Housing for a model train's knuckle coupler. Datum: centre line, y = 0 at the knuckle's pivot and outward, z = 0 on the steel plate that closes it from below.

- Knuckle: on a 2 mm rivet at x = 3.9, whose head bears at z = 7.3. Its tail, radius 8.2, and heel, radius 9.8, stay below z = 3.3; a stop lug on the tail's rim rises to 4.6. It stops 56° open and 4° past shut; a torsion spring round the pivot opens it. The spring's fixed leg, of 0.2 mm wire, lies along x = 5.8 at z = 4.5, ends at y = −3.8 and pushes away from the centre line.
- Lock pin: a J of 1.2 mm wire, inside bend radius 1.5, hung from above with legs at y = −5.2 and −9.4. It lifts 2.5 mm and takes 3.2 N sideways.
- Plate: 1.2 mm thick, with 2.4 mm holes at y = −15 and −20.
- The car's end sill is at y = −13.5, its underside at z = 4.9. The coupler swings at least 7° about y = −39.5.
- It must gather an identical coupler and take 5 N.
- 40,000 a year.

The steel plate closes the underside, so the body can be a hood whose pocket opens downward. That moulds in acetal without slides, and knuckle and pin slide on it easily.

The pocket is 4.9 mm high under a 2.4 mm roof. A step in its wall stops the knuckle just past shut, and a lug under the roof stops it open. One cheek is left open, so that the spring's leg can be hooked on its seat after assembly. Two 1.5 mm holes guide the lock pin, which hangs on a rounded ridge between them.

The head ends at y = −11.1. From there a shank 5 mm wide and 2 mm thick passes under the sill, which allows 19° of swing. Two 2.2 mm studs go through the plate and are heat staked.

On the side away from the pivot, a guard arm flares out to gather the other coupler. Its tip is rounded.

The part in CadQuery (millimetres):

```python
"""Coupler body. A hood that the steel plate, the tongue of the truck's bolster, closes from below.

z = 0 is the underside of its roof, 4.9 above the plate.
"""

from math import cos, radians, sin, tan
import cadquery as cq

HOOD_DRAFT = 0.6
BOLSTER_Z = 11
BOLSTER_T = 1.2
CORNER_R = 0.6
SHANK_W = 5
SHANK_T = 2
SHANK_L = 22.5
GUSSET_L = 1.2
STUD_D = 2.2
STUD_HEAD_D = 3.4
STUD_HEAD_H = 0.9
STUDS = (-15, -20)
ROOF_T, HOOD_H, HEAD_L, KNUCKLE_X, EAR_R = 2.4, 4.9, 11.1, 3.9, 2.1
CHEEK = [(8.2, -8.5), (8.2, -6.8), (KNUCKLE_X + EAR_R, 0)]
THROAT = [(KNUCKLE_X - EAR_R, 0), (KNUCKLE_X - EAR_R, -3.3), (-5.2, -3.9), (-6.3, 0)]
GUARD, GUARD_TIP_R = [(-6.3, 1.8), (-8.8, 7.2), (-8.5, -1), (-6.8, -7)], 0.5
OPEN_ANGLE, OVERTRAVEL = 56, 4  # it shuts past the lock, so that the pin drops freely
PLAY = 0.3
LOCK_PLAY = 0.3
HEEL_R = 9.8
HEEL_TIP = (48, 41)
TAIL_R, TAIL_T, STOP_R, STOP_ANGLE, SEAT_Y, SEAT = 8.2, 3, 7.4, 36, -4, (0.9, 1.2)
PIN_D = 2
SPRING_WIRE = 0.2
SPRING_R = 1.9
LOCK_D = 1.2
LOCK_Y = -5.2
LOCK_BEND = 2.1
ROOF_Z = BOLSTER_Z + HOOD_H
TAIL_Z = BOLSTER_Z + PLAY + TAIL_T
SEAT_H = ROOF_Z - TAIL_Z - PLAY
STEM_Y = LOCK_Y - 2 * LOCK_BEND


def drafted(points):
    """A prism of the hood's height, down from z = 0, that narrows away from there."""
    return cq.Workplane("XY").polyline(points).close().extrude(-HOOD_H, taper=HOOD_DRAFT)


def room(radius):
    """The round room for a part of the knuckle, which widens downward with the hood's draft."""
    return cq.Solid.makeCone(
        radius + HOOD_H * tan(radians(HOOD_DRAFT)), radius, HOOD_H, cq.Vector(KNUCKLE_X, 0, -HOOD_H)
    )


def stud(staked):
    """A stud through the bolster, along -z: with its head, or with the length that forms it."""
    length = BOLSTER_T + (0 if staked else STUD_HEAD_H * (STUD_HEAD_D / STUD_D) ** 2)
    body = cq.Workplane("XY").circle(STUD_D / 2).extrude(-length)
    if staked:
        head = cq.Workplane("XY", origin=(0, 0, -BOLSTER_T)).circle(STUD_HEAD_D / 2).extrude(-STUD_HEAD_H)
        body = body.union(head)
    return body


def round_pivot(radius, angle):
    """A point about the knuckle's pivot, in degrees of opening from the side toward the car."""
    return (KNUCKLE_X - radius * sin(radians(angle)), -radius * cos(radians(angle)))


staked = True

pivot = (KNUCKLE_X, 0)
shank_corners = [(-SHANK_W / 2, -HEAD_L), (SHANK_W / 2, -HEAD_L)]
roof = (
    cq.Workplane("XY")
    .polyline(shank_corners + CHEEK)
    .threePointArc((KNUCKLE_X, EAR_R), THROAT[0])
    .polyline(THROAT[1:] + GUARD, includeCurrent=True)
    .close()
    .extrude(ROOF_T)
    .edges("|Z and >Y")
    .fillet(GUARD_TIP_R)
    .edges(cq.selectors.NearestToPointSelector((*THROAT[1], ROOF_T / 2)))
    .fillet(CORNER_R)
)

# The hood's walls: toward the car, at the throat (its side runs on into the guard), and the guard
back = drafted(shank_corners + [CHEEK[0], pivot, GUARD[2], GUARD[3]])
throat_end = tuple(1.5 * b - 0.5 * a for a, b in zip(THROAT[2], THROAT[3]))
throat = drafted([THROAT[2], throat_end, (throat_end[0], THROAT[2][1])])
guard_plan = (
    cq.Sketch()
    .polygon([*GUARD, (GUARD[0][0], GUARD[3][1]), GUARD[0]])
    .vertices(">Y")
    .fillet(GUARD_TIP_R)
)
guard = cq.Workplane("XY").placeSketch(guard_plan).extrude(-HOOD_H, taper=HOOD_DRAFT)

# The step between the rooms of tail and heel stops the knuckle just past shut; the cheek is open to hook the spring
tail_sector = drafted(
    [
        pivot,
        round_pivot(2 * HEAD_L, HEEL_TIP[1] - OVERTRAVEL),
        round_pivot(2 * HEAD_L, STOP_ANGLE - OPEN_ANGLE),
    ]
)
tail_wall = back.intersect(tail_sector).cut(room(TAIL_R + PLAY))
hood = back.union(throat).union(guard).cut(room(HEEL_R + PLAY)).union(tail_wall)

# Stop for the open knuckle, seat of the spring's leg, and the ridge that the lock pin hangs on
stop_mid = (STOP_ANGLE + HEEL_TIP[0]) / 2
stop_end_r = HEEL_R + 2 * PLAY
stop = (
    cq.Workplane("XY")
    .moveTo(*round_pivot(stop_end_r, STOP_ANGLE))
    .threePointArc(round_pivot(stop_end_r, stop_mid), round_pivot(stop_end_r, HEEL_TIP[0]))
    .lineTo(*round_pivot(STOP_R, HEEL_TIP[0]))
    .threePointArc(round_pivot(STOP_R, stop_mid), round_pivot(STOP_R, STOP_ANGLE))
    .close()
    .extrude(-SEAT_H)
)
seat = cq.Workplane("XY", origin=(KNUCKLE_X + SPRING_R + SPRING_WIRE / 2, SEAT_Y, -SEAT_H)).box(
    *SEAT, SEAT_H, centered=False
)
ridge_r = LOCK_BEND - (LOCK_D + LOCK_PLAY) / 2
ridge = (
    cq.Workplane("YZ", origin=(0, LOCK_Y - LOCK_BEND, ROOF_T))
    .moveTo(ridge_r, 0)
    .threePointArc((0, ridge_r), (-ridge_r, 0))
    .close()
    .extrude(1, both=True)
)

# Shank, with two studs through the tongue
shank = (
    cq.Workplane("YZ", origin=(0, -HEAD_L, -HOOD_H))
    .polyline(
        [
            (0.5, 0),
            (0.5, HOOD_H),
            (0, HOOD_H),
            (-GUSSET_L, SHANK_T),
            (HEAD_L - SHANK_L, SHANK_T),
            (HEAD_L - SHANK_L, 0),
        ]
    )
    .close()
    .extrude(SHANK_W / 2, both=True)
)
body = roof.union(hood).union(stop).union(seat).union(ridge).union(shank)
for y in STUDS:
    body = body.union(stud(staked).translate((0, y, -HOOD_H)))

result = (
    body.copyWorkplane(cq.Workplane("XY", origin=(0, 0, ROOF_T + LOCK_BEND)))
    .pushPoints([(0, LOCK_Y), (0, STEM_Y)])
    .hole(LOCK_D + LOCK_PLAY)
    .pushPoints([pivot])
    .hole(PIN_D + 0.06)
)
```
